This part keeps a track sprocket's hub on its shaft. The hub has a 45 mm bore, whose keyway, 14 mm wide and 3.8 mm deep, runs right through to a flat outer face 120 mm across; the shaft's end stops 2 mm short of that face and has an M16 tapped hole in its middle. The part has to press the hub, and the bearing ring behind it, against a shoulder on the shaft with 20 kN. Torque goes through a key and does not concern it. It sits on the outside of the vehicle, in mud and water. Forty are needed a year.

A flat disc does the job, because the 2 mm gap at the shaft's end makes sure that it bears on the hub and not on the shaft. At 62 mm diameter it overlaps the 45 mm bore by 8.5 mm, and still covers the end of the keyway, with 3.8 mm to spare at its corners. The middle hole is 18 mm, for an M16 bolt.

Thickness follows from bending between the bolt's head and the edge of the bore. With 20 kN, a section through the middle carries about 80 N m on 44 × 8 mm, or 170 MPa. S355 takes that. The bolt's full preload would be too much, so it is tightened only to the 20 kN and secured with thread lock.

The disc is laser-cut from 8 mm plate. Paint would settle under the clamp, so its seating faces are masked.

The part in build123d (millimetres):

```python
"""End plate."""

from build123d import *

CLEAR = {3: 3.4, 4: 4.5, 5: 5.5, 6: 6.6, 8: 9, 10: 11, 12: 13.5, 16: 18}
END_PLATE = (62, 8)


def drill(holes):
    """Cuts the holes out of the part in hand; threads stand at their major diameter."""
    cutters = []
    for hole in holes:
        start, lead = Plane(hole.at, z_dir=hole.along), 2
        cutters.append(Solid.make_cylinder(hole.d / 2, (hole.thread or hole.depth) + lead, start.offset(-lead)))
        if 0 < hole.thread < hole.depth:
            cutters.append(Solid.make_cylinder((hole.d - hole.pitch) / 2, hole.depth - hole.thread, start.offset(hole.thread)))
        if hole.sink:
            cutters.append(Solid.make_cone(hole.sink / 2, 0, hole.sink / 2, start))
    add(cutters, mode=Mode.SUBTRACT)


def circles(points, d):
    """Round holes in the sketch in hand."""
    with Locations(*points):
        Circle(d / 2, mode=Mode.SUBTRACT)


def disc(d, bore, thickness, *patterns, holes=()):
    """A flat ring; each pattern is (points, diameter)."""
    with BuildPart() as plate:
        with BuildSketch():
            Circle(d / 2)
            for points, size in [([(0, 0)], bore)] * bool(bore) + list(patterns):
                circles(points, size)
        extrude(amount=thickness)
        if holes:
            drill(holes)
    return plate.part


result = disc(END_PLATE[0], CLEAR[16], END_PLATE[1])
```
